- Carries the foam seal down one upright side of a full-height door opening in a solvent cabinet.
- Opening: 1,363 mm high. Horizontal seal bars, 10 mm high, already lie along its top and bottom and run its full width.
- Depths, from the cabinet's front or rear face inward: the shut door's edge reaches 37 mm, and the posts beside the openings reach 50 or 51.5 mm. The posts are welded 304 tube.
- Seal: self-adhesive strip, 10 mm wide and 4.5 mm thick, which the shut door must squeeze to 3 mm.
- Load: the push of the squeezed foam. On one bar in six, at the free edge of the control door, the latch's cam also hooks behind the bar, 794 mm above the foot of the opening. It is 24 mm wide, laps the bar's back by 8 mm and pulls it outward. That door is 469 × 1,357 mm, has 3.6 m of seal, and shuts a box kept at up to 300 Pa above the room. Door stays and hinges act elsewhere.
- Indoors, 15 to 30 °C, in isopropyl alcohol vapour.
- The cabinet is craned into place and may weigh 1,000 kg dry, so weight counts.
- 360 a year, six to a cabinet.

The bar has to hold a 10 mm strip of foam at the right depth, and one bar in six also catches a latch. It is sawn from 304 square tube, 10 × 10 × 1 mm, and TIG-welded to the post, which is the same steel.

- **Length, 1,343 mm.** The opening's 1,363 less the two 10 mm bars above and below, so the four bars form one closed frame for the seal.
- **Section, 10 mm square.** Its face is as wide as the strip. Set 40 mm in, it leaves 3 mm behind the door's edge at 37, which is the squeezed seal. Its back, at 50, stays within the post's depth.
- **Hollow.** No stay or lug pulls on it, and the tube bears the latch's pull, as worked out below. The tube has about 35 mm² of steel: 35 × 1,343 × 0.0079 g is 0.37 kg, against 1.06 kg for solid bar.
- **At the latch.** The cam holds half the control door's seal, 1,800 × 10 mm. At about 0.03 N/mm² for soft foam that is 540 N, and half of 300 Pa on the door adds 95 N: 635 N. The tube's front and back walls, 1 mm thick and 9 mm deep from the post, fold at 4 × 52 / 9, or 23 N per mm of length, at 304's yield of 210 N/mm². The side wall spreads the pull over at least 40 mm, so the bar bears about 920 N. For this it must be welded to the post along both its front and back edges there. Foam that pushes back with more than 0.045 N/mm² would need a solid bar on that side.

Both ends are square cuts, and there are no holes, as the seal is glued on.

The model, in build123d:

```python
"""Tall jamb bar, drawn lying along x about its middle.

Its seal face is z = 0, which stands 40 mm in from the cabinet's face; z points out toward the door.
"""

from build123d import *

TUBE = 50
SILL, HEAD = 312, 1675  # bottom and top of the tall door openings
BAY_END = 1655
BAY_W = BAY_END - TUBE
STOP_BAR = 10
STOP_BAR_WALL = 1
CUT = Mode.SUBTRACT
BAY_OPENING = (BAY_W, HEAD - SILL)
length = BAY_OPENING[1] - 2 * STOP_BAR

with BuildPart() as piece:
    with BuildSketch(Plane.YZ), Locations((0, -STOP_BAR / 2)):
        RectangleRounded(STOP_BAR, STOP_BAR, STOP_BAR_WALL)
        Rectangle(STOP_BAR - 2 * STOP_BAR_WALL, STOP_BAR - 2 * STOP_BAR_WALL, mode=CUT)
    extrude(amount=length / 2, both=True)

result = piece.part
```
